Job: keep a wheel bearing in its seat on the rover. The bearing is 37 mm outside and lies flush with the end face of an aluminium carrier, 58 mm across. Only the outer ring may be touched; its bare face runs from 32 to 37 mm, with a rubber seal inside that.

Through the middle passes the turning hub, 23 mm across. Four M4 screws on a 44 mm circle already go through the carrier into the motor behind it, and may be used; their heads are 7.6 across and 2.2 high. The wheel's own screw tips turn past 5.5 mm in front of the carrier's face, over those heads.

A sliding tyre can pull the bearing outward with 160 N. Dust and some damp reach this place. We need 200 a year.

There are 5.5 mm between the carrier and the turning screw tips, and the M4 heads take 2.2 of them. A 2 mm plate leaves 1.3 mm of air; a 3 mm one would leave 0.3, too little for a wheel. So it is a flat ring of 2 mm S235, laser-cut and zinc plated against the damp.

The bore is 33 mm. It laps 2 mm over the outer ring all round, stays off the seal, and leaves 5 mm around the hub. The outside is 56 mm, just within the carrier's edge, and covers the screw heads fully.

The motor's own four screws hold it, through 4.5 mm holes on the 44 mm circle, so it needs no threads of its own. Each screw takes 40 N at a lever of about 4.5 mm. On a 20 mm strip of the plate that is some 14 MPa, so thickness is set by the room and not by strength.

CAD program (FreeCAD, mm):

```python
"""Bearing retainer."""

import math
import FreeCAD as App
import Part
from FreeCAD import Vector

CLEAR = {2: 2.2, 2.5: 2.7, 3: 3.4, 4: 4.5, 5: 5.5, 6: 6.6}  # clearance hole for each thread
MOTOR_PCD = 44
KNUCKLE_D = 58
RETAINER_T, RETAINER_BORE = 2, 33


def polar(r, degrees):
    return r * math.cos(math.radians(degrees)), r * math.sin(math.radians(degrees))


def ring_of(r, count, start=0):
    return [polar(r, start + 360 * k / count) for k in range(count)]


def holes(shape, points, d):
    """Round holes right through the shape, along z."""
    box = shape.BoundBox
    return shape.cut([rod(d, box.ZMin - 1, box.ZMax + 1, p) for p in points])


def rod(d, z0, z1, xy=(0, 0)):
    """An upright cylinder from z0 to z1."""
    return Part.makeCylinder(d / 2, z1 - z0, Vector(*xy, z0))


MOTOR_SCREWS = ring_of(MOTOR_PCD / 2, 4, 45)

retainer = rod(KNUCKLE_D - 2, 0, RETAINER_T)
retainer = holes(retainer, [(0, 0)], RETAINER_BORE)
retainer = holes(retainer, MOTOR_SCREWS, CLEAR[4])

result = retainer
Part.show(result)
```
